In the base of an indoor robot, a level shelf carries twelve small electronic units and a circuit board, on M3 screws placed as you like. It also steadies the robot's column and seats the outer shell. The datum is the shelf's underside on the robot's centre, with y backward.

Four posts carry it, with M8 at (±115, ±129). The column, 40 mm square, stands at (0, -28) and has a wide foot and cap already welded on. Two M6 screws through its back face, at x = ±10 and 22 up, tie it to the shelf; a push on the robot pulls there with up to 310 N.

The shell is lowered on four level spacers, 20 mm thick, with axes 22 up. They pass about (±203, ±129), splayed about 12° from straight sideways. An angle behind each is held by M6, 31 mm further inboard on the same line. Cables pass near both sides. Sixty a year.

The column's foot and cap are wider than the column, so the shelf can't be threaded over it. I give it a slot 48 mm wide, open at the front, and slide it in from behind.

The material is 3 mm S235, laser-cut, folded and powder-coated. A tab 40 mm wide at the slot's end stands against the column's back face. With 310 N about 20 mm above its root it sees 6.4 N m, or 107 MPa, under half of yield.

Four more tabs, 50 mm wide, are cut out as saddles. Their mouths open to 38 mm, so the shell finds its place as it drops, and narrow to a seat with 0.5 mm of play. All five tabs are folds of the same sheet, so nothing is welded. The units' M3 threads are cut straight into the sheet; the angles' M6 points get clinch nuts, and the column's two screws pass through plain holes. Two 12 mm holes take grommets for the cables.

The model, in CadQuery:

```python
"""Deck. Here z counts from the floor, so the shelf's underside, the brief's datum, lies at z = 290."""

import math
import cadquery as cq

NECK_Y = -28
SHELL_WALL = 4
BASE_ROWS = [(0, 240, 246, 250, 2.6, 3.2), (100, 248, 260, 256, 2.8, 3.4), (200, 253, 266, 258, 3.3, 3.5), (312, 254, 265, 258, 3.5, 3.5),
             (400, 250, 261, 255, 3.7, 3.4), (470, 241, 255, 250, 3.7, 3.2), (530, 230, 249, 244, 3.6, 3.1)]
BACK_Y = 242  # the flat back
TOE_REACH, TOE_Z, TOE_HALF = 324, 84, 92
TOE_TOP, TOE_UNDER, TOE_SIDE, TOE_TUMBLE = 38, 17, 47, 0.15  # slopes of its facets
PANEL_ROWS = [(0, 110, 6), (170, 116, 6), (312, 136, 5), (400, 150, 3), (480, 160, 0), (530, 160, 0)]  # height, half width, depth of the sunk front panel
SONAR_Z = 312
SHELL_SCREW_Y = 138
SHEET_T = 3
CASTOR_X = 115
CLINCH = {4: (5.4, 7.9, 2), 6: (8.7, 11, 4)}  # self-clinching nuts: hole, body, height
POSTS = [(x, y) for x in (-CASTOR_X, CASTOR_X) for y in (-129, 129)]
DECK_Z, DECK_FRONT, DECK_BACK = 290, -165, 185
DECK_WAYS = [(-150, -20), (150, -20)]
DECK_GROMMET = (12, 8, 16)
SPACER_D, SPACER_L, SPACER_DEPTH, SADDLE_AT, SADDLE_PLAY, SADDLE_MOUTH, DECK_TAB_W = 20, 50, SHELL_WALL + 0.2, 40, 0.5, 38, 50
ANGLE_SCREW = 21
UNITS = {"Wheel driver": (86, 60, 28, [(85, -80), (-85, -80)]), "Computer": (116, 76, 30, [(-100, 62)]), "Converter": (46, 36, 22, [(-92, 158)]),
         "Fuse block": (40, 36, 30, [(-22, 158)]), "Terminal block": (56, 22, 18, [(8, 122)]), "Contactor": (36, 36, 42, [(8, 62)]), "Amplifier": (50, 36, 18, [(80, 158)]),
         "Motor relay": (36, 24, 36, [(88, -20), (-88, -20)]), "Charge diode": (30, 24, 16, [(-62, 120)]), "Tilt sensor": (30, 24, 10, [(-65, -142)])}
BASE_BOARD = (136, 84)
BASE_BOARD_AT = (121, 62)
COLUMN_W = 40
BRACE_X = 10


def tan(degrees):
    return math.tan(math.radians(degrees))


def between(rows, at):
    """A table's row at any station, on a smooth curve through its rows."""
    k = min(max(sum(row[0] <= at for row in rows) - 1, 0), len(rows) - 2)
    before, a, b, after = rows[max(k - 1, 0)], rows[k], rows[k + 1], rows[min(k + 2, len(rows) - 1)]
    h = b[0] - a[0]
    t = (at - a[0]) / h
    return [(1 + 2 * t) * (1 - t) ** 2 * a[i] + t * t * (3 - 2 * t) * b[i]
            + h * t * (1 - t) * ((1 - t) * (b[i] - before[i]) / (b[0] - before[0]) - t * (after[i] - a[i]) / (after[0] - a[0])) for i in range(1, len(a))]


def oval(angle, half, depth, fullness):
    """Radius of a section that is an ellipse at fullness 2 and squarer above; the angle counts from the front."""
    return (abs(math.sin(angle) / half) ** fullness + abs(math.cos(angle) / depth) ** fullness) ** (-1 / fullness)


def blend(radii, soft):
    """The largest of the radii (the smallest, if soft is negative), with the crease between them rounded."""
    lead = max(radii) if soft > 0 else min(radii)
    return lead + soft * math.log(sum(math.exp((r - lead) / soft) for r in radii))


def ease(v):
    """A smooth step from 0 at v = -1 to 1 at v = 1."""
    v = min(max(v, -1), 1)
    return 0.5 + v * (3 - v * v) / 4


def base_radius(angle, z):
    half, front, back, full_front, full_back = between(BASE_ROWS, z)
    across, ahead = abs(math.sin(angle)), math.cos(angle)
    if ahead <= 0:
        return blend([oval(angle, half, back, full_back), BACK_Y / max(-ahead, 0.1)], -1.5)
    r = oval(angle, half, front, full_front)
    if ahead < 0.3:
        return r
    panel, depth = between(PANEL_ROWS, z)
    top = (TOE_REACH - (z - TOE_Z) * tan(TOE_TOP)) / ahead
    under = (TOE_REACH + (z - TOE_Z) * tan(TOE_UNDER)) / ahead
    side = (TOE_REACH + TOE_HALF * tan(TOE_SIDE) - math.hypot(z - TOE_Z, 15) * TOE_TUMBLE) / (ahead + across * tan(TOE_SIDE))
    toe = blend([top, under, side, half / max(across, 0.1) - 40], -3)
    return blend([r - depth * ease((panel - r * across) / 14), toe], 3 + 7 * ease((r * across - 170) / 40))


def skin_point(radius, angle, z, depth=0):
    """A point that lies depth under a shell's outer face, and the outward normal there."""
    def at(a, h):
        return cq.Vector(math.sin(a), -math.cos(a), 0) * radius(a, h) + cq.Vector(0, 0, h)
    normal = (at(angle + 0.002, z) - at(angle - 0.002, z)).cross(at(angle, z + 0.5) - at(angle, z - 0.5)).normalized()
    return at(angle, z) - normal * depth, normal


def skin_plane(radius, z, reached, low=-90, high=90):
    """The plane that touches a shell at height z, at the first angle from low to high whose point has reached its place."""
    for _ in range(30):
        middle = (low + high) / 2
        point, normal = skin_point(radius, math.radians(middle), z)
        low, high = (low, middle) if reached(point) else (middle, high)
    return cq.Plane(point, xDir=cq.Vector(0, 0, 1).cross(normal), normal=normal)


def offset(plane, distance):
    return cq.Plane(plane.origin + plane.zDir * distance, xDir=plane.xDir, normal=plane.zDir)


def grid(x, y):
    """The corners of a rectangle about the origin."""
    return [(i * x / 2, j * y / 2) for i in (-1, 1) for j in (-1, 1)]


def shifted(points, x, y):
    return [(x + u, y + v) for u, v in points]


def board_holes(size):
    return grid(size[0] - 10, size[1] - 10)


def flange(origin, outward, width, height, t):
    """A tab bent square from a sheet's edge. origin: the middle of that edge, at half the thickness; height: from there."""
    plane = cq.Plane(origin, xDir=outward, normal=cq.Vector(outward).cross(cq.Vector(0, 0, 1)))
    return (
        cq.Workplane(plane)
        .moveTo(-1, -t / 2)
        .lineTo(0, -t / 2)
        .tangentArcPoint((2 * t, 1.5 * t), relative=False)
        .lineTo(2 * t, height)
        .lineTo(t, height)
        .lineTo(t, 1.5 * t)
        .tangentArcPoint((0, t / 2), relative=False)
        .lineTo(-1, t / 2)
        .close()
        .extrude(width / 2, both=True)
        .faces(">Z")
        .edges()
        .filter(lambda e: e.Length() < 2 * t)
        .fillet(5)
    )


def shell_screw_planes():
    """Level axes through the side wall, square to it in plan."""
    left = [skin_plane(base_radius, SONAR_Z, lambda p: p.y > y, 0, 180) for y in (-SHELL_SCREW_Y, SHELL_SCREW_Y)]
    return [cq.Plane((side * p.origin.x, p.origin.y, SONAR_Z), xDir=(0, 0, 1), normal=(side * p.zDir.x, p.zDir.y, 0)) for side in (1, -1) for p in left]


BASE_STANDOFFS = shifted(board_holes(BASE_BOARD), *BASE_BOARD_AT)
UNIT_SCREWS = [(x + end * (length / 2 + 5), y) for length, _, _, places in UNITS.values() for x, y in places for end in (-1, 1)]


def deck_tabs():
    """The outer faces of the four saddles that carry the base shell; x is up."""
    return [offset(plane, -SPACER_DEPTH - SADDLE_AT) for plane in shell_screw_planes()]


def spacer_ends():
    return [offset(plane, -SPACER_DEPTH - SPACER_L) for plane in shell_screw_planes()]


ANGLE_SCREWS = [offset(plane, -ANGLE_SCREW).origin.toTuple()[:2] for plane in spacer_ends()]

t, middle, brace_y = SHEET_T, DECK_Z + SHEET_T / 2, NECK_Y + COLUMN_W / 2 + 2 * SHEET_T
roots = [(offset(plane, -2 * t).origin, plane.zDir) for plane in deck_tabs()]
side = [p + cq.Vector(-n.y, n.x, 0) * s for p, n in roots[:2] for s in (-DECK_TAB_W / 2 - 8, DECK_TAB_W / 2 + 8)]
side = [(150, DECK_FRONT), *[(p.x, p.y) for p in side], (150, DECK_BACK)]

# the slot that takes the column
slot = cq.Workplane("XY", origin=(0, brace_y - 100, DECK_Z)).rect(COLUMN_W + 8, 200).extrude(t)
deck = (
    cq.Workplane("XY", origin=(0, 0, DECK_Z))
    .polyline(side + [(-x, y) for x, y in side[::-1]])
    .close()
    .extrude(t)
    .cut(slot)
    .edges("|Z")
    .filter(lambda e: abs(e.Center().y) > 140)
    .fillet(8)
)
for d, points in [(9, POSTS), (DECK_GROMMET[0], DECK_WAYS), (CLINCH[6][0], ANGLE_SCREWS), (3, UNIT_SCREWS + BASE_STANDOFFS)]:
    deck = deck.cut(cq.Workplane("XY", origin=(0, 0, DECK_Z)).pushPoints(points).circle(d / 2).extrude(t))

for p, n in roots:
    deck = deck.union(flange((p.x, p.y, middle), n, DECK_TAB_W, SONAR_Z + 12 - middle, t))
deck = deck.union(flange((0, brace_y, middle), (0, -1, 0), COLUMN_W, SONAR_Z + 12 - middle, t))

r, rise = (SPACER_D + SADDLE_PLAY) / 2, SADDLE_PLAY / 2
for plane in deck_tabs():
    saddle = (
        cq.Workplane(plane)
        .moveTo(rise, r)
        .threePointArc((rise - r, 0), (rise, -r))
        .lineTo(12, -SADDLE_MOUTH / 2)
        .lineTo(12, SADDLE_MOUTH / 2)
        .close()
        .extrude(-t)
    )
    deck = deck.cut(saddle)

deck = deck.cut(
    cq.Workplane("XZ", origin=(0, brace_y, SONAR_Z))
    .pushPoints([(-BRACE_X, 0), (BRACE_X, 0)])
    .circle(6.6 / 2)
    .extrude(brace_y - NECK_Y)
)

result = deck
```
